- Guides and seals a turning gate tube behind one inlet of a grain probe. Six per probe, 360 a year.
- Datum: the tube's axis, at the inlet's mid-height.
- Tube: Ø35 mm steel, with a slot 18 × 120 mm. It faces the inlet to fill, then turns 90° to empty into an air duct.
- Casing: the inlet wall's inner face is 22 mm from the axis, with an 18 × 120 mm inlet. The opposite wall is also at 22 mm. The end wall, away from the duct, is at 20.5 mm. Inner corners have 3 mm radii.
- The sleeve is held from outside, through the inlet wall.
- Across the duct, a Ø38 mm pipe is centred 52 mm from the axis.
- Grain from higher inlets falls down the duct and must not lodge.
- No lubricant; dust and damp.

Acetal runs dry on steel and mills easily, so each sleeve is one block sawn from square bar. The bore is 35.5 mm: 0.25 mm a side, far less than a wheat kernel.

The body is 150 mm long below its roof, 15 mm more than the inlet at each end. Toward the inlet it has the same 18 × 120 mm slot. Toward the duct an 18 mm opening runs the full length. After the quarter turn about 28° of closed tube, some 8.5 mm, lies between inlet and slot.

The block lies against the inlet wall and clears the other two walls by 0.5 mm. Its outer corners are chamfered 3 mm for the casing's radii. On the inlet side it reaches 25 mm from the axis towards the duct, enough for two M4 threads 20.5 mm from the axis. The other half stops at 16.5 mm, which leaves the duct wider.

The top slopes 35° toward the duct, so that falling grain slides off.

CAD program (FreeCAD, mm):

```python
"""Gate sleeve. Screwed to the casing behind an inlet, it carries and seals the gate tube. Its front is open to the air duct, and its roof sheds grain."""

from math import radians, tan
import FreeCAD as App
import Part
from FreeCAD import Vector

LEAD_IN = 1
PROBE = (100, 50)
PROBE_WALL = 3
PROBE_R = 6
GATE_D = 35
INLET = (120, 18)
GATE_SLEEVE_BAR, GATE_SLEEVE_REAR, GATE_SLEEVE_LIP, GATE_SLEEVE_L, GATE_SLEEVE_ROOF = 45, 20, 16.5, 150, 35  # one behind each inlet
GATE_SLEEVE_BORE, GATE_SLEEVE_Y, GATE_SLEEVE_SCREWS = GATE_D + 0.5, (-21.5, PROBE[1] / 2 - PROBE_WALL), [(20.5, -45), (20.5, 45)]
Y = Vector(0, 1, 0)
Z = Vector(0, 0, 1)


def outline(points, y=0):
    corners = [Vector(x, y, z) for x, z in points]
    return Part.Face(Part.makePolygon(corners + corners[:1]))


def block(x, y, z):
    return Part.makeBox(x[1] - x[0], y[1] - y[0], z[1] - z[0], Vector(x[0], y[0], z[0]))


def barrel(start, way, d, length):
    return Part.makeCylinder(d / 2, length, start, way)


def turned(profile):
    """Revolves (diameter, height) points about an axis."""
    return outline([(d / 2, z) for d, z in profile]).revolve(Vector(0, 0, 0), Z, 360)


def side_slots(places, y):
    """Upright slots at (x, z), to be cut toward +y."""
    r = INLET[1] / 2
    h = INLET[0] / 2 - r
    slots = []
    for x, z in places:
        a, b = Vector(x + r, y, z - h), Vector(x + r, y, z + h)
        c, d = Vector(x - r, y, z + h), Vector(x - r, y, z - h)
        slots.append(Part.Face(Part.Wire([
            Part.LineSegment(a, b).toShape(),
            Part.Arc(b, Vector(x, y, z + h + r), c).toShape(),
            Part.LineSegment(c, d).toShape(),
            Part.Arc(d, Vector(x, y, z - h - r), a).toShape(),
        ])))
    return Part.makeCompound(slots)


(near, far), front, half = GATE_SLEEVE_Y, GATE_SLEEVE_BAR - GATE_SLEEVE_REAR, GATE_SLEEVE_L / 2
top = half + GATE_SLEEVE_BAR * tan(radians(GATE_SLEEVE_ROOF))
sleeve = outline([(-GATE_SLEEVE_REAR, -half), (front, -half), (front, half), (-GATE_SLEEVE_REAR, top)], near).extrude(Y * (far - near))
rear_edges = [e for e in sleeve.Edges if e.BoundBox.XMax < -GATE_SLEEVE_REAR + 0.01 and e.BoundBox.YLength < 0.01]
sleeve = sleeve.makeChamfer(PROBE_R - PROBE_WALL, rear_edges)
sleeve = sleeve.cut(turned([(0, -half), (GATE_SLEEVE_BORE + 2 * LEAD_IN, -half), (GATE_SLEEVE_BORE, LEAD_IN - half), (GATE_SLEEVE_BORE, top), (0, top)]))
sleeve = sleeve.cut(side_slots([(0, 0)], 0).extrude(Y * far))
sleeve = sleeve.cut(block((0, front), (-INLET[1] / 2, INLET[1] / 2), (-half, top)))
sleeve = sleeve.cut(block((GATE_SLEEVE_LIP, front), (near, 0), (-half, top)))
for x, z in GATE_SLEEVE_SCREWS:
    sleeve = sleeve.cut(barrel(Vector(x, 0, z), Y, 4, far))

result = sleeve.removeSplitter()
Part.show(result)
```
